A brush motor sticks out behind the hood of a washing robot, where it gets knocked when the robot is carried or set down. Design its guard. Measure from the motor's axis and from the inner face of the end plate that holds it.

- The motor is 36 mm across and 91 long. It can be slid 2 mm toward or away from a beam; a cable tie's head on it rises to a radius of 22.
- The beam, 25 mm across, runs alongside, 34 mm away at the same height. From 5 mm off the plate a sheet lies on top of it.
- Cover the top, the side away from the beam, and the half of the underside next to that side.
- The plate has two 3.4 holes, 21 and 35 mm toward the beam and 17.5 up. M3 screws come through and reach 2 mm past its face.
- A 5 mm lead leaves the motor upward, 8 mm toward the beam and 42 from the plate, and bends away from the plate at once. It ends in a connector 15 mm across.
- It must go on with the motor in place.
- Wet; 200 a year.

At 200 a year, a rolled sheet needs no tool. I take 3 mm 5052: light, stiff enough for knocks, and thick enough to thread. It is cut flat by laser, its tab folded, its shell rolled, then powder coated black.

The shell has an inside radius of 26. With the motor slid 2 mm aside, the tie's head reaches 24, so 2 mm remain. The curve runs 160 degrees from the top, round the far side to the underside, and ends in a 6 mm straight lip. A 40 mm flat continues over the top toward the beam. The beam's side stays open, so the guard slides on sideways, once the lead is through its hole. It is held 6 mm high on the way, because the tab's lower edge is 13.5 up and the motor's top 18, and is then lowered.

It ends 98 mm from the plate, 7 past the motor. The tab, 25 mm long, lies against the plate above the beam and under the sheet's 5 mm limit. It has two M3 threads; the screws engage four turns, enough for a cover. A 16 mm hole, centred 46 from the plate, lets the bending lead out and its 15 mm connector through. Bent to a radius of 20, the lead has moved only 2.6 mm by the time it reaches the shell, 10 above the motor; its near side is still 42 from the plate, 4 clear of the hole's edge. A 12 mm hole centred at 48 would have its edge right there and chafe the lead, and the connector wouldn't pass at all. The hole sits 9 toward the beam, 1 more than the lead, to stay in the flat and off the rolled curve; with the motor slid 2 mm away from the beam, the lead still has 2 mm to the edge.

The model, in CadQuery:

```python
"""Motor guard. The motor's axis is at x = 115, with the beam toward x = 0; y is up; the plate's inner face is z = 0, and the guard runs toward -z."""

import math
import cadquery as cq


def polar(r, degrees, about=(0, 0)):
    return about[0] + r * math.cos(math.radians(degrees)), about[1] + r * math.sin(math.radians(degrees))


HEAD_Y = 575
COVER_DEPTH = 35
END_Y = HEAD_Y - COVER_DEPTH
MOTOR_S = 115
BRUSH_LEAD_S = 107
BRUSH_LEAD_Y = 498
GUARD_L, GUARD_R, GUARD_T, GUARD_FLAT, GUARD_WRAP, GUARD_TAB, GUARD_SCREWS = 98, 26, 3, 40, 160, (25, 13.5), [(80, 17.5), (94, 17.5)]

r, t, middle, tail = GUARD_R, GUARD_T, (MOTOR_S, 0), MOTOR_S - GUARD_FLAT
end = 90 - GUARD_WRAP
halfway = 90 - GUARD_WRAP / 2

guard = (
    cq.Workplane("XY", origin=(0, 0, -2 * t))
    .moveTo(tail, r)
    .lineTo(MOTOR_S, r)
    .threePointArc(polar(r, halfway, middle), polar(r, end, middle))
    .lineTo(*polar(6, end - 90, polar(r, end, middle)))
    .lineTo(*polar(6, end - 90, polar(r + t, end, middle)))
    .lineTo(*polar(r + t, end, middle))
    .threePointArc(polar(r + t, halfway, middle), (MOTOR_S, r + t))
    .lineTo(tail, r + t)
    .close()
    .extrude(2 * t - GUARD_L)
)

tab = (
    cq.Workplane("YZ", origin=(tail, 0, 0))
    .moveTo(GUARD_TAB[1], 0)
    .lineTo(r - t, 0)
    .tangentArcPoint((r + t, -2 * t), relative=False)
    .lineTo(r + t, -3 * t)
    .lineTo(r, -3 * t)
    .lineTo(r, -2 * t)
    .tangentArcPoint((r - t, -t), relative=False)
    .lineTo(GUARD_TAB[1], -t)
    .close()
    .extrude(GUARD_TAB[0])
)

# bend relief
relief = cq.Workplane("XY", origin=(tail + GUARD_TAB[0] + t / 2, r, -2 * t)).box(t, 4 * t, 2 * t)

screws = cq.Workplane("XY").pushPoints(GUARD_SCREWS).circle(3 / 2).extrude(-t)

# for the motor's lead and its connector; it stays in the flat
lead = (
    cq.Workplane("XZ", origin=(BRUSH_LEAD_S - 1, r, BRUSH_LEAD_Y - END_Y - 4))
    .circle(16 / 2)
    .extrude(-t)
)

result = guard.union(tab).cut(relief).cut(screws).cut(lead)
```
